- Holds the sides of two neighbouring magnet coils on a four-pole rotor against centrifugal force. Two in each of four gaps: 480 a year.
- Datum: the shaft's axis, along the gap's middle line. The coils' flat sides form a 90° vee with its point at 177 mm; they are flat from 191 to 233 mm.
- The shoes of the two poles close in above, to an opening 85 mm wide at 247 mm. The stator begins at 270 mm.
- The core has an M16 thread on the middle line for each wedge. The bolt's washer is 39 mm across, its preload 90 kN.
- At 2,250 rpm each coil side, 10.8 kg of copper at 105 mm from its pole's middle, pushes 63 kN into the gap.
- The poles on either side have opposite polarity.

Two coil sides of 63 kN meet at 90° and give 89 kN outward, or 44 kN on each wedge. The wedge itself weighs 1.6 kg and adds 20 kN, the bolt about 3. That makes 67 kN, under the 90 kN preload, so the wedge stays seated.

Steel would add 57 kN instead of 20 and pass the preload. It would also lead magnetic flux from pole to pole. So the wedge is 6061-T6 aluminium, sawn from bevelled bar and drilled 17.5 mm.

- **45° flanks, 180 mm long.** They lie flat on the coils. At full preload they press with about 7 MPa, spread so that the insulation isn't cut.
- **Blunt nose, 32 mm wide.** It stays clear of the vee's point, so the flanks carry.
- **100 mm wide.** It is slid in from the rotor's end. The opening between the shoes is only 85 mm, so a wedge with a broken bolt can't fly out.

The part in build123d (millimetres):

```python
"""Coil wedge. Two lie in each vee between the field coils, and hold their sides in: 70 kN a bolt at 2,250 rpm, under a preload of 90."""

from math import dist, sqrt
from build123d import *

CLEAR = {4: 4.5, 5: 5.5, 6: 6.6, 8: 9, 10: 11, 12: 13.5, 16: 17.5, 20: 22}
POLE_W = 170
COIL_T = 40
WEDGE_L = 180
WEDGE_TOP = 238
CUT = Mode.SUBTRACT
WAY = {"X": (1, 0, 0), "Y": (0, 1, 0), "Z": (0, 0, 1)}


def across(axis, at):
    return {"X": Plane.YZ.offset(at), "Y": Plane.XZ.offset(-at), "Z": Plane.XY.offset(at)}[axis]


def symmetric(half):
    """An outline from its right half."""
    return [*half, *((-p[0], *p[1:]) for p in reversed(half) if p[0])]


def face_of(outline):
    """A face from corners (u, v) or (u, v, radius)."""
    points = [p[:2] for p in outline]
    clockwise = sum(a[0] * b[1] - b[0] * a[1] for a, b in zip(points, points[1:] + points[:1])) < 0
    with BuildSketch() as sketch:
        Polygon(*(points[::-1] if clockwise else points), align=None)
        for r in {p[2] for p in outline if len(p) > 2 and p[2]}:
            fillet([v for v in sketch.vertices() if any(p[2:] == (r,) and dist(p[:2], (v.X, v.Y)) < 1e-4 for p in outline)], r)
    return sketch.face()


def prisms(axis, outlines, start, end, mode=Mode.ADD):
    faces = [face_of(outline) for outline in outlines]
    with BuildSketch(across(axis, min(start, end))) as sketch:
        add(faces)
    extrude(sketch.sketch, abs(end - start), dir=WAY[axis], mode=mode)


def prism(axis, outline, start, end, mode=Mode.ADD):
    prisms(axis, [outline], start, end, mode)


def rounds(axis, d, start, end, at=((0, 0),), bore=0, mode=Mode.ADD):
    with BuildSketch(across(axis, min(start, end))) as sketch:
        with Locations(*at):
            Circle(d / 2)
            if bore:
                Circle(bore / 2, mode=CUT)
    extrude(sketch.sketch, abs(end - start), dir=WAY[axis], mode=mode)


def holes(axis, d, start, end, at=((0, 0),)):
    if at:
        rounds(axis, d, start, end, at, mode=CUT)


def wedge_section():
    apex = (POLE_W / 2 + COIL_T) * sqrt(2)
    return symmetric([(16, apex + 16), (50, apex + 50), (50, WEDGE_TOP)])


with BuildPart() as wedge:
    prism("X", wedge_section(), -WEDGE_L / 2, WEDGE_L / 2)
    holes("Z", CLEAR[16], 0, WEDGE_TOP)

result = wedge.part
```
